Design the gear that drives the hollow input shaft of a robot's forearm reducer.

- The motor's pinion has 24 teeth of module 1.5, 14 mm wide, with a 20° pressure angle. Its axis is 54 mm from the shaft's.
- The shaft's end is 48.03 mm across and 12 mm long, behind a 52 mm shoulder. Its wall is 5 mm thick, and no cut in it may go deeper than 2.5 mm.
- Another gear turns 4 mm beyond the shaft's end.
- Torque on this gear is 8 N m in steady work and 24 N m for seconds, in both directions, at up to 1,920 rpm.
- It runs in grease and should last as long as the arm.

We need 1,200 a year.

The centre distance settles the teeth: 2 x 54/1.5 = 72, less the pinion's 24, leaves 48. The ratio is 2:1. The face is 12 mm wide, the full length of the shaft's end, and the wider pinion covers it on both sides.

At 24 N m, the tooth force is 24/0.036 = 667 N. Bending is about 667/(12 x 1.5 x 0.4) = 93 MPa, which is low. Wear on the flanks matters more, so I use 16MnCr5, hobbed and case-hardened. The bore is ground to 48 mm afterwards, since hardening distorts it, and goes on with a 0.03 mm press.

A standard key for a 48 mm shaft would cut too deep into the thin wall. A 4 mm key needs only 2.5 mm in the shaft and 1.8 mm in the gear. Under the tooth roots, 8.3 mm of steel remains at the keyway, so the gear can stay a plain ring without a hub.

The model, in CadQuery:

```python
"""J4 gear. z runs along the shaft from the reducer's output face: the shaft's shoulder is at z = 92 and its end at z = 104."""

import math
import cadquery as cq

LEAD_IN = 0.5
BACKLASH = 0.08

module, teeth = 1.5, 48
face = (92, 104)
bore = 48
key, key_depth = 4, 1.8  # DIN 6885: width, depth in hub
width = face[1] - face[0]


def flank(module, teeth):
    """Points (radius, half angle of the tooth) up a 20 degree involute."""
    pitch, pressure = module * teeth / 2, math.radians(20)
    base, root, tip = pitch * math.cos(pressure), pitch - 1.25 * module, pitch + module

    def involute(r):
        a = math.acos(min(base / r, 1))
        return math.tan(a) - a

    half = (math.pi - 2 * BACKLASH) / (2 * teeth) + involute(pitch)
    low = max(base, root)
    return [(r, half - involute(r)) for r in (root, (low + pitch) / 2, pitch + 0.2 * module, tip)]


def toothed(plane, module, teeth):
    """A spur gear's outline, with a tooth on +x."""

    def side(k, s):
        turn = 2 * math.pi * k / teeth
        return [(r * math.cos(turn + s * a), r * math.sin(turn + s * a)) for r, a in flank(module, teeth)]

    outline = plane.moveTo(*side(0, -1)[0])
    for k in range(teeth):
        rising, falling = side(k, -1), side(k, 1)[::-1]
        if k:
            outline = outline.lineTo(*rising[0])
        outline = (
            outline.spline(rising[1:], includeCurrent=True)
            .lineTo(*falling[0])
            .spline(falling[1:], includeCurrent=True)
        )
    return outline.close()


base = cq.Workplane("XY", origin=(0, 0, face[0]))

gear = (
    toothed(base, module, teeth)
    .extrude(width)
    .cut(cq.Workplane("XY", origin=(0, 0, face[0])).circle(bore / 2).extrude(width))
    .edges("%CIRCLE")
    .chamfer(LEAD_IN)
)

keyway = cq.Workplane("XY", origin=(0, 0, face[0])).box(
    bore / 2 + key_depth, key, width, centered=(False, True, False)
)

result = gear.cut(keyway)
```
